- Takes the end thrust between a swinging joint block and its fork, and keeps the needle cages in the block.
- Datum: the block's flat end, at least 11 mm across, with a 7.994 mm bore.
- In the bore, 0.6 mm is free between the block's end and the cage.
- A hard, smooth shim, 10 mm outside and 5.1 mm inside, faces the block at 0.9 mm from the datum.
- A 5 mm pin passes through, 5.012 mm at most.
- Thrust: 220 N from a spring plus up to 125 N from the load. Slow swings of up to 56° either way.
- The distance to the shim sets the spring's force, so it matters to 0.01 mm.
- Dry indoor air; 5,760 pieces a year.

A slow swing against hard steel suits phosphor bronze. The part is a plain ring, so it is turned from bar, and its running face is ground to hold 0.9 mm within the 0.01 mm asked.

The flange is 10.5 mm across, so the block backs it all round. With a 0.5 mm chamfer and a 5.2 mm bore, the running face covers 50 mm². The full 345 N makes 7 MPa there, low for this bronze.

A spigot, 7.96 mm across and 0.5 mm long, centres the washer in the block's bore and takes up all but 0.1 mm of the free length in front of the cage, which stays free to turn. Its 0.03 mm of play is room for adhesive, so the washer turns with the block and slides only on the shim. The bore clears the largest pin by 0.19 mm.

The model, in FreeCAD:

```python
"""Thrust washer. z = 0 lies on the block's ground end; the flange is backed by it all round."""

import FreeCAD as App
import Part
from FreeCAD import Vector

LEAD_IN = 0.5
PLAY = 0.03  # off the shaft at pilots and spigots
BLOCK_BORE = 7.994
BLOCK_L = 17
WASHER_D, WASHER_BORE, WASHER_SPIGOT = 10.5, 5.2, 0.5  # bonded in the bore by its spigot, it keeps the cages in
NEAR_SHIM = 0.5
FAR_SHIM = 0.2
SPRING_FITTED = 0.5
GAP = 20
GAP_SHIFT = (NEAR_SHIM - FAR_SHIM - SPRING_FITTED) / 2  # toward the far ear, so that the block stands in the fork's middle


def half_section(profile):
    """What is revolved about Z; the profile's corners are (diameter, z)."""
    points = [Vector(d / 2, 0, z) for d, z in profile]
    return Part.Face(Part.makePolygon(points + points[:1]))


WASHER_T = (GAP - BLOCK_L) / 2 + GAP_SHIFT - NEAR_SHIM
WASHER = [
    (WASHER_BORE, -WASHER_SPIGOT),
    (BLOCK_BORE - PLAY, -WASHER_SPIGOT),
    (BLOCK_BORE - PLAY, 0),
    (WASHER_D, 0),
    (WASHER_D, WASHER_T - LEAD_IN),
    (WASHER_D - 2 * LEAD_IN, WASHER_T),
    (WASHER_BORE, WASHER_T),
]

result = half_section(WASHER).revolve(Vector(0, 0, 0), Vector(0, 0, 1), 360)
Part.show(result)
```
